Chassis of a radio-controlled crawler: holds cells and electronics and carries both axles. 50,000 a year. Outdoors, splashed.

Datum: ground, midway between the axles; x left, y rear, z up (mm).

- Five AA cells, up to 14.5 x 50.5, along y at 14.8 pitch, centres z 91, loaded from below. Jolts must not crush their contacts.
- Battery door: seats at z 82, M3 threads at (0, ±35.8).
- Board 70 x 52, underside z 105, fixed at (±31, ±22).
- Gasketed lid at z 131, held at (±19, ±54). It must lift off together with the body on it.
- Lower link balls, 8 long, centred at (±34, ±39.5, 93).
- Upper links, 10 wide, on 3 mm pins at (0, ±51, 102).
- Strut balls, 8 long, centred at (±42, ±77, 124.5).
- Rocker switch, 13.4 x 8.8 cut-out, rear wall, z 120.5.
- Switch bezel, 48 x 23, welded on round the switch, with 3 mm pegs at x ±17, z 120.5.
- Cell contacts, slid in from below at y ±28. Two have solder tabs, 3 wide, that pass through the bay's roof at (29.6, 28) and (-29.6, -28), up to z 104.
- A hose to each axle, in grommets for 12 mm holes in the floor at (-15.4, -42) and (15.4, 42).
- Side sills, held by 2.2 mm tapping screws from left and right at y -14 and 20, z 121.
- Loads: 22 N in an upper link, 17 N in each lower link, 6.3 N per strut, plus knocks.

Cells, board and ten suspension points must sit in fixed places, so one ABS moulding carries them all and no tolerances add up between brackets. At 50,000 a year it pays for the side slides that the cross holes need.

The cells lie in a box that opens downward. The board stands on bosses over its roof, in a tray 172 mm long that opens upward. Walls are mostly 1.8 mm. Ribs in the bay catch each cell's shoulder before its cap can crush a contact.

Each strut sits on a round post, 8.4 mm at the root. With the ball 15 mm from the wall, 6.3 N gives 95 N mm, or under 2 MPa; the rib behind the post is there for knocks. The lower links' posts are cored from above to keep their walls thin. Two ears hold each upper link's pin.

The lid's screws sit in deep wells from below, so that lid and body come off together.

The model, in CadQuery:

```python
"""Tub. Battery bay below, board above."""

import math
import cadquery as cq

WALL, DRAFT, CORE_DRAFT = 1.8, 1.0, 0.6
PILOT, CLEAR, BOSS = 2.1, 2.9, 5.6  # for 2.6 mm tapping screws
SMALL_PILOT = 1.75
WELL, WELL_TUBE = 5.4, 7.4  # a well for a screw's head, and the tube round it
GROMMET_HOLE = 12
BALL_L = 8
LINK_HEAD, UPPER_HEAD, STRUT_HEAD = cq.Vector(34, -39.5, 93), cq.Vector(0, -51, 102), cq.Vector(42, -77, 124.5)
TUB_TOP, TUB_FLOOR, TUB_END, BAY_MOUTH, BAY_ROOF = 131, 108, 86, 82, 98.4
BOX_X, BOX_Y, END_X = 41, 31.5, 27
CELL_PITCH = 14.8
CELL_STOP = 25.5
CONTACT_Y = 28
LID_SCREWS = [(x, y) for x in (-19, 19) for y in (-54, 54)]  # put in from below, so that lid and body lift off as one
DOOR_SCREWS, HOSE_HOLES = [(0, -35.8), (0, 35.8)], [(-15.4, -42), (15.4, 42)]
BOARD_Z = 105
BOARD_SCREWS = [(x, y) for x in (-31, 31) for y in (-22, 22)]
SWITCH_Z = 120.5
BEZEL = (48, 23)
BEZEL_PEGS = (-17, 17)
SILL_SCREWS = [(-14, 121), (20, 121)]
PLANES = {"x": "YZ", "y": "XZ", "z": "XY"}


def spot(axis, u, v, w):
    """The point that lies w along the axis, and at u, v across it."""
    return cq.Vector(*{"x": (w, u, v), "y": (u, w, v), "z": (u, v, w)}[axis])


def rect(u0, u1, v0, v1, r=0):
    return [(u0, v0, r), (u1, v0, r), (u1, v1, r), (u0, v1, r)]


def flipped(corners, side):
    return [(side * c[0], *c[1:]) for c in corners]


def both_sides(corners):
    """A half outline and its mirror image, as one."""
    return [c for c in corners if c[0]] + flipped([c for c in corners if c[0]], -1)[::-1]


def moved_in(corners, inset):
    """The corners (u, v, radius) of an outline that is moved inward by inset."""
    points = [cq.Vector(c[0], c[1]) for c in corners]
    turn = math.copysign(1, sum(a.cross(b).z for a, b in zip(points, points[1:] + points[:1])))
    moved = []
    for k, (p, c) in enumerate(zip(points, corners)):
        a, b = (p - points[k - 1]).normalized(), (points[(k + 1) % len(points)] - p).normalized()
        p = p + cq.Vector(-a.y - b.y, a.x + b.x) * (inset * turn / (1 + a.dot(b)))
        moved.append((p.x, p.y, max(c[2] - math.copysign(1, a.cross(b).z * turn) * inset, 0.3) if len(c) > 2 and c[2] else 0))
    return moved


def contour(corners, w=0, axis="z", inset=0):
    """A closed outline through corners (u, v) or (u, v, radius), moved inward by inset."""
    points, bends = [cq.Vector(c[0], c[1]) for c in corners], []
    for k, (u, v, r) in enumerate(moved_in(corners, inset)):
        a, b = (points[k] - points[k - 1]).normalized(), (points[(k + 1) % len(points)] - points[k]).normalized()
        p, run = cq.Vector(u, v), r * abs(a.cross(b).z) / (1 + a.dot(b))
        bend = [p - a * run, p + (b - a).normalized() * (math.hypot(r, run) - r), p + b * run] if r else [p]
        bends.append([(q.x, q.y) for q in bend])
    outline = cq.Workplane(PLANES[axis], origin=spot(axis, 0, 0, w)).moveTo(*bends[0][0])
    for k, bend in enumerate(bends):
        if k:
            outline = outline.lineTo(*bend[0])
        if len(bend) > 1:
            outline = outline.threePointArc(*bend[1:])
    return outline.close().val()


def taper(a, b, draft):
    """How far a wall from a to b leans in. Walls up to 3 mm stand straight."""
    return abs(b - a) * math.tan(math.radians((DRAFT if abs(b - a) > 3.01 else 0) if draft is None else draft))


def slab(corners, a, b, axis="z", draft=None, inset=0):
    """A prism from a to b that narrows toward b."""
    lean = taper(a, b, draft)
    if not lean:
        return cq.Solid.extrudeLinear(contour(corners, a, axis, inset), [], spot(axis, 0, 0, b - a))
    return cq.Solid.makeLoft([contour(corners, a, axis, inset), contour(corners, b, axis, inset + lean)], True)


def peg(d, at, a, b, axis="z", draft=None):
    """A round prism from a to b that narrows toward b."""
    lean, foot, along = taper(a, b, draft), spot(axis, *at[:2], a), spot(axis, 0, 0, b - a)
    if not lean:
        return cq.Solid.makeCylinder(d / 2, abs(b - a), foot, along)
    return cq.Solid.makeCone(d / 2, d / 2 - lean, abs(b - a), foot, along)


def bosses(d, places, a, b, axis="z", draft=None):
    return cq.Compound.makeCompound([peg(d, at, a, b, axis, draft) for at in places])


def holes(d, places, a, b, axis="z", draft=0):
    return bosses(d, places, a, b, axis, draft)


def pilots(d, places, mouth, end, axis="z"):
    """Deep cored holes, which narrow from the mouth."""
    return holes(d, places, mouth, end, axis, CORE_DRAFT)


CELL_X = [(k - 2) * CELL_PITCH for k in range(5)]
SIDES = (1, -1)
HINGE_W, HINGE_PIN = 10, 3
TUB_PLAN = both_sides([(END_X, -TUB_END, 3), (END_X, -56, 6), (31, -48, 6), (31, -BOX_Y, 1), (BOX_X, -BOX_Y, 3), (BOX_X, BOX_Y, 3), (31, BOX_Y, 1), (31, 48, 6), (END_X, 56, 6), (END_X, TUB_END, 3)])
BOX_PLAN = rect(-BOX_X, BOX_X, -BOX_Y, BOX_Y, 3)
BAY_PLAN = rect(-38, 38, -CONTACT_Y - 0.3, CONTACT_Y + 0.3, 1)
SWITCH_HOLE = (13.4, 8.8)  # KCD11 rocker switch
SWITCH_FACE, LIP_FOOT = TUB_END + 0.2, TUB_TOP - 5  # the flat under the switch, and the lower edge of the lid's lip
TAB = (3, 104)  # width and top of the terminals' solder tabs
INSERT_D, INSERT_L, BEZEL_PEG = 4, 4, 3  # M3 heat-set inserts for the door's screws


def link_post(x, y, inset=0):
    """The plan of the post under the tub that takes a lower link."""
    face = LINK_HEAD.x - BALL_L / 2 + taper(LINK_HEAD.z, TUB_FLOOR + 1, DRAFT)
    return [(x * u, y * v, r) for u, v, r in rect(face - 7.8 + inset, face - inset, -LINK_HEAD.y - 3.4 + inset, -LINK_HEAD.y + 3.4 - inset, 1)]


def tub_rooms():
    """What is cored out of the tub from above."""
    return [
        slab(TUB_PLAN, TUB_TOP, TUB_FLOOR + WALL, inset=WALL),
        slab(BOX_PLAN, TUB_FLOOR + 3, BAY_ROOF + WALL, inset=WALL + 0.4),
        *(slab(link_post(x, y, 1.5), TUB_FLOOR + 3, LINK_HEAD.z + 3.2) for x in SIDES for y in SIDES),
        *(peg(4.8, at, TUB_FLOOR + 3, BAY_MOUTH + 7.4, draft=CORE_DRAFT) for at in DOOR_SCREWS),
    ]


def tub_side_holes():
    """Holes across the pull."""
    return cq.Compound.makeCompound([
        *(peg(PILOT, (y * LINK_HEAD.y, LINK_HEAD.z), x * (LINK_HEAD.x - 12), x * LINK_HEAD.x, "x", 0) for x in SIDES for y in SIDES),
        *(peg(SMALL_PILOT, at, x * (BOX_X - 5), x * (BOX_X + 1), "x", 0) for x in SIDES for at in SILL_SCREWS),
        *(peg(HINGE_PIN - 0.05, (y * UPPER_HEAD.y, UPPER_HEAD.z), -9, 9, "x", 0) for y in SIDES),
    ])


def switch_plan(width, height, r=0):
    return rect(-width / 2, width / 2, SWITCH_Z - height / 2, SWITCH_Z + height / 2, r)


tub = (
    cq.Workplane(obj=slab(TUB_PLAN, TUB_TOP, TUB_FLOOR))
    .union(slab(BOX_PLAN, TUB_FLOOR, BAY_MOUTH, inset=taper(TUB_TOP, TUB_FLOOR, DRAFT)), clean=False)
    .union(bosses(8.6, DOOR_SCREWS, TUB_FLOOR + 1, BAY_MOUTH, draft=CORE_DRAFT), clean=False)
)
for y in SIDES:
    tub = tub.union(slab(rect(-2, 2, y * 30, y * 33), TUB_FLOOR + 1, BAY_MOUTH + 0.5, draft=CORE_DRAFT), clean=False)
    for x in SIDES:
        tub = (
            tub.union(slab(link_post(x, y), TUB_FLOOR + 1, LINK_HEAD.z - 3.2), clean=False)
            .union(slab(rect(x * 25.4, x * 27.4, y * 30.4, y * 37), TUB_FLOOR + 1, LINK_HEAD.z - 2), clean=False)
            .union(slab(rect(x * (HINGE_W / 2 + 0.1), x * (HINGE_W / 2 + 3.2), y * 42, y * (4 - UPPER_HEAD.y)), TUB_FLOOR + 1, UPPER_HEAD.z - 3.8, draft=CORE_DRAFT), clean=False)
            .union(peg(8.4, (y * STRUT_HEAD.y, STRUT_HEAD.z), x * (END_X - 1), x * (STRUT_HEAD.x - BALL_L / 2), "x"), clean=False)
        )
for room in tub_rooms():
    tub = tub.cut(room, clean=False)
tub = tub.cut(slab(BAY_PLAN, BAY_MOUTH, BAY_ROOF), clean=False)
for x in CELL_X[1:]:
    tub = tub.union(slab(rect(x - CELL_PITCH / 2 - 0.7, x - CELL_PITCH / 2 + 0.7, -20, 20), BAY_ROOF + 0.5, BAY_ROOF - 2.5), clean=False)
for k, x in enumerate(CELL_X):  # a jolt throws the cell's shoulder against this rib, and not its cap against the contact
    tub = tub.union(slab(rect(x - 3.5, x + 3.5, (-1) ** k * (CELL_STOP - 1.1), (-1) ** k * (CELL_STOP + 0.5)), BAY_ROOF + 0.5, BAY_ROOF - 2.9), clean=False)
for y in SIDES:  # the contacts slide in behind these T-ribs, which also stop a cell's minus end
    for x in (-0.5 * y * CELL_PITCH, 1.5 * y * CELL_PITCH):
        rib = [(x - 0.8, y * 29), (x - 0.8, y * 27), (x - 2.4, y * 27), (x - 2.4, y * CELL_STOP), (x + 2.4, y * CELL_STOP), (x + 2.4, y * 27), (x + 0.8, y * 27), (x + 0.8, y * 29)]
        tub = tub.union(slab(rib, BAY_ROOF + 0.5, BAY_MOUTH + 2.5, draft=CORE_DRAFT), clean=False)
    for x in SIDES:
        rib = [(x * u, y * v) for u, v in ((34.5, CELL_STOP), (39, CELL_STOP), (39, 29), (36.2, 29), (36.2, 27), (34.5, 27))]
        tub = (
            tub.union(slab(rect(x * 36.9, x * 39, y * 12, y * 13.4), BAY_ROOF + 0.5, BAY_MOUTH + 4, draft=CORE_DRAFT), clean=False)
            .union(slab(rib, BAY_ROOF + 0.5, BAY_MOUTH + 2.5, draft=CORE_DRAFT), clean=False)
        )
    tub = tub.cut(slab(rect(y * CELL_X[4] - TAB[0] / 2 - 0.3, y * CELL_X[4] + TAB[0] / 2 + 0.3, y * (CONTACT_Y - 1.1), y * (CONTACT_Y + 0.1)), BAY_ROOF - 0.5, BAY_ROOF + 2.5), clean=False)
tub = (
    tub.union(bosses(WELL_TUBE + 0.5, LID_SCREWS, TUB_FLOOR + 1, TUB_TOP, draft=CORE_DRAFT), clean=False)
    .union(slab(rect(-BEZEL[0] / 2, BEZEL[0] / 2, SWITCH_Z - BEZEL[1] / 2, TUB_TOP), TUB_END - 1, SWITCH_FACE, "y"), clean=False)
)
for x in SIDES:
    for y in SIDES:  # ribs behind the struts' posts
        tub = tub.union(slab(rect(x * (END_X - 5.4), x * (END_X - 1), y * STRUT_HEAD.y - 0.8, y * STRUT_HEAD.y + 0.8), TUB_FLOOR + 1, LIP_FOOT - 0.5, draft=CORE_DRAFT), clean=False)
for x, y in LID_SCREWS:
    tub = tub.union(slab(rect(x, math.copysign(END_X - 0.4, x), y - 0.8, y + 0.8), TUB_FLOOR + 1, LIP_FOOT - 0.5, draft=CORE_DRAFT), clean=False)
tub = tub.union(bosses(BOSS, BOARD_SCREWS, BAY_ROOF + 1, BOARD_Z), clean=False)
for y, z in SILL_SCREWS:
    for x in SIDES:
        tub = tub.union(slab(rect(x * (BOX_X - 4.6), x * (BOX_X - 1.5), y - 2.2, y + 2.2), BAY_ROOF + 1, z + 3, draft=CORE_DRAFT), clean=False)
STRUT_SCREWS = [(y * STRUT_HEAD.y, STRUT_HEAD.z) for y in SIDES]
tub = (
    tub.cut(holes(WELL, LID_SCREWS, TUB_TOP - WALL, TUB_FLOOR, draft=-CORE_DRAFT), clean=False)
    .cut(holes(CLEAR, LID_SCREWS, TUB_TOP - WALL, TUB_TOP), clean=False)
    .cut(pilots(SMALL_PILOT, BOARD_SCREWS, BOARD_Z, BAY_ROOF + 1), clean=False)
    .cut(holes(INSERT_D, DOOR_SCREWS, BAY_MOUTH, BAY_MOUTH + INSERT_L + 1.5), clean=False)
    .cut(holes(GROMMET_HOLE, HOSE_HOLES, TUB_FLOOR, TUB_FLOOR + WALL), clean=False)
    .cut(holes(PILOT, STRUT_SCREWS, END_X - 0.6, 50, "x"), clean=False)
    .cut(holes(PILOT, STRUT_SCREWS, 0.6 - END_X, -50, "x"), clean=False)
    .cut(tub_side_holes(), clean=False)
    .cut(slab(switch_plan(*SWITCH_HOLE), TUB_END - 3, TUB_END + 1, "y", 0), clean=False)
    .cut(holes(BEZEL_PEG + 0.1, [(x, SWITCH_Z) for x in BEZEL_PEGS], TUB_END - 1.1, TUB_END + 1, "y"), clean=False)
)

result = tub
```
